Each of the four control surfaces on a small plane needs a lever by which a pushrod turns it. The pushrod's clevis has a 1.5 mm pin and a gap of 2.2 mm, and must act 16.6 mm straight below the hinge line. The surface is foam; its underside lies 2 to 6 mm below the hinge line, and on the thinnest one the top is only about 2 mm above it at 22 mm behind the hinge. Foam is free for this part from 5 to 22.6 mm behind the hinge line. A servo that stalls at full travel pushes or pulls with 20 N. With 4,000 aircraft a year, 16,000 are needed.

The pull of 20 N acts on a lever, and the soft end of the load path is the foam. The part is therefore a flat plate that is long where it is buried: its tab runs from 5 to 22 mm behind the hinge line and is glued in over that length. The tab's top slopes from 2 to 1 mm above the hinge line, so it stays under the skin of the thinnest surface.

From the tab the plate narrows forward and down to an eye directly below the hinge line, so up and down travel start from the same lever. The eye is 5.4 mm across with a 1.6 mm hole. Beside the hole 7.6 mm² remain, and 20 N gives 3 MPa.

A thickness of 2 mm fits the clevis with 0.2 mm to spare. PA6 is tough and wears little against the pin. At 16,000 a year it is injection moulded, parted at half its thickness and gated on the tab, where the trace disappears in the foam.

The part in build123d (millimetres):

```python
"""Control horn. The hinge line is the y axis."""

from build123d import *

ARM_R = 13
SERVO_DROP = 3.6
HORN_R, HORN_T, HORN_FOOT, HORN_HOLE = ARM_R + SERVO_DROP, 2, (5, 22), 1.6

x0, x1 = HORN_FOOT
with BuildPart() as horn:
    with BuildSketch(Plane.XZ):
        Polygon((x0, 2), (x0, -6), (-1.9, 1.8 - HORN_R), (1.6, -2 - HORN_R), (x1, -6), (x1, 1), align=None)
        with Locations((0, -HORN_R)):
            Circle(2.7)
            Circle(HORN_HOLE / 2, mode=Mode.SUBTRACT)
    extrude(amount=HORN_T / 2, both=True)

result = horn.part
```
